A pool robot's track must also turn a scrubbing brush, through one wheel that rides on the track's lower run. Heights are from the ground, widths from the robot's centre plane. The wheel turns on a fixed 12 mm post at height 48.4 mm, between a shoulder at 175.8 and a stop at 197.4 mm. The post tapers at 0.5 degrees a side, from 12 mm across at the shoulder to 11.6 mm at the stop. The track is a 3 mm belt under 50 N of tension. Its inner face lies at height 8 mm, from 166 to 190 mm across, with teeth 2 mm high at 7.07 mm pitch, moving at 11.9 m/min. The brush's pinion has 21 teeth of module 1.25, sits 22.5 mm below the post from 167.5 to 175.5 mm, and must turn at 120 rpm against 0.3 N m. Sand and water pass through. Each year 10,000 are made.

Post and track leave a radius of 40.4 mm. I take 41.4 mm, so the wheel bellies the track by 1 mm and the floor under the track presses the teeth home. The track's tension, with 170 mm of free run each way, adds only 2 x 50 x 1/170 = 0.6 N. The belt bends about its middle, at a radius of 42.9 mm. That gives 2 x pi x 42.9/7.07 = 38 teeth and 44.2 rpm.

The pinion needs 120 rpm, a step of 2.7. An inner gear does this inside the same wheel: 21 + 2 x 22.5/1.25 = 57 teeth, and 57/21 x 44.2 = 120 rpm. The gear carries 0.8 N m, which is 23 N at its pitch radius of 35.6 mm.

Acetal suits gears and a plain bearing in water. The wheel is moulded in one piece, with the gear open to one side and the ribs to the other. The thinnest ring, between gear root and track groove, is 2.0 mm.

A 2.5 mm web and ten ribs join rim and hub. The hub bears on 21 mm of the post, with 0.35 mm of play so that grit can wash out.

CAD program (FreeCAD, mm):

```python
"""Brush wheel. Z is the width from the robot's centre plane; X and Y start from the post's axis."""

import math
import FreeCAD as App
import Part
from FreeCAD import Vector

SKIN = 2.5
DRAFT = 0.6
TRACK_OUT = 190
TOOTH = 2
BRUSH_WHEEL_TEETH, BRUSH_WHEEL_R = 38, 41.4
MODULE = 1.25
RING_TEETH = 57
GEAR_IN = 168
GEAR_OUT = 176
STUB_D = 12


def slope(degrees):
    return math.tan(math.radians(degrees))


def polar(r, degrees):
    return r * math.cos(math.radians(degrees)), r * math.sin(math.radians(degrees))


def rect(u0, u1, v0, v1):
    return [(u0, v0), (u1, v0), (u1, v1), (u0, v1)]


def outline(corners, z, inset=0):
    """A closed outline at height z through counterclockwise corners (u, v), moved inward by inset."""
    spots = [Vector(u, v, z) for u, v in corners]
    points = []
    for k, spot in enumerate(spots):
        a = (spot - spots[k - 1]).normalize()
        b = (spots[(k + 1) % len(spots)] - spot).normalize()
        points.append(spot + Vector(-a.y - b.y, a.x + b.x, 0) * (inset / (1 + a.dot(b))))
    return Part.makePolygon(points + points[:1])


def prism(corners, start, end, draft):
    """An outline extruded from height start to end; it narrows toward end."""
    inset = abs(end - start) * slope(draft)
    return Part.makeLoft([outline(corners, start), outline(corners, end, inset)], True, True)


def peg(d, start, end, draft):
    """A round boss or core pin, d across at start."""
    height = abs(end - start)
    return Part.makeCone(d / 2, d / 2 - height * slope(draft), height,
                         Vector(0, 0, start), Vector(0, 0, math.copysign(1, end - start)))


def around(solid, count):
    return [solid.rotated(Vector(0, 0, 0), Vector(0, 0, 1), 360 * k / count) for k in range(count)]


def pulley_teeth(r, count):
    """The outline of a wheel for the track's inner teeth, with a groove at angle 0."""
    flank = [(r, -2), (r - TOOTH - 0.2, -1.6), (r - TOOTH - 0.2, 1.6), (r, 2)]
    return [polar(radius, 360 * k / count + math.degrees(across / radius)) for k in range(count) for radius, across in flank]


def involute(count, tip, root, play, z):
    """The face of a 20 degree gear at height z with a tooth at angle 0; tip and root are in modules, play thins each tooth."""
    pitch = MODULE * count / 2
    base, outer, inner = pitch * math.cos(math.radians(20)), pitch + tip * MODULE, pitch - root * MODULE

    def roll(r):
        angle = math.acos(min(base / r, 1))
        return math.tan(angle) - angle

    def half(r):
        return math.degrees((math.pi * MODULE / 2 - play) / (2 * pitch) + roll(pitch) - roll(r))

    edges, radii = [], (inner, pitch, outer)
    for k in range(count):
        middle = 360 * k / count
        rising = [Vector(*polar(r, middle - half(r)), z) for r in radii]
        falling = [Vector(*polar(r, middle + half(r)), z) for r in reversed(radii)]
        following = Vector(*polar(inner, middle + 360 / count - half(inner)), z)
        edges += [
            Part.Arc(*rising).toShape(),
            Part.LineSegment(rising[-1], falling[0]).toShape(),
            Part.Arc(*falling).toShape(),
            Part.LineSegment(falling[-1], following).toShape(),
        ]
    return Part.Face(Part.Wire(edges))


web, rim_out = GEAR_OUT + SKIN, TRACK_OUT - 1

wheel = prism(pulley_teeth(BRUSH_WHEEL_R, BRUSH_WHEEL_TEETH), GEAR_IN, rim_out, 0.5)
wheel = wheel.cut(involute(RING_TEETH, 1.2, 0.85, -0.1, GEAR_IN).extrude(Vector(0, 0, GEAR_OUT - GEAR_IN)))
wheel = wheel.cut(peg(2 * BRUSH_WHEEL_R - 9, rim_out, web, 1))
ribs = around(prism(rect(8, BRUSH_WHEEL_R - 4, -0.9, 0.9), web, rim_out - 1, DRAFT), 10)
wheel = wheel.multiFuse([peg(17.6, web, 197, 0.5)] + ribs).removeSplitter()
wheel = wheel.cut(peg(STUB_D + 0.35, GEAR_OUT - 1, 198, 0.5))

result = wheel
Part.show(result)
```
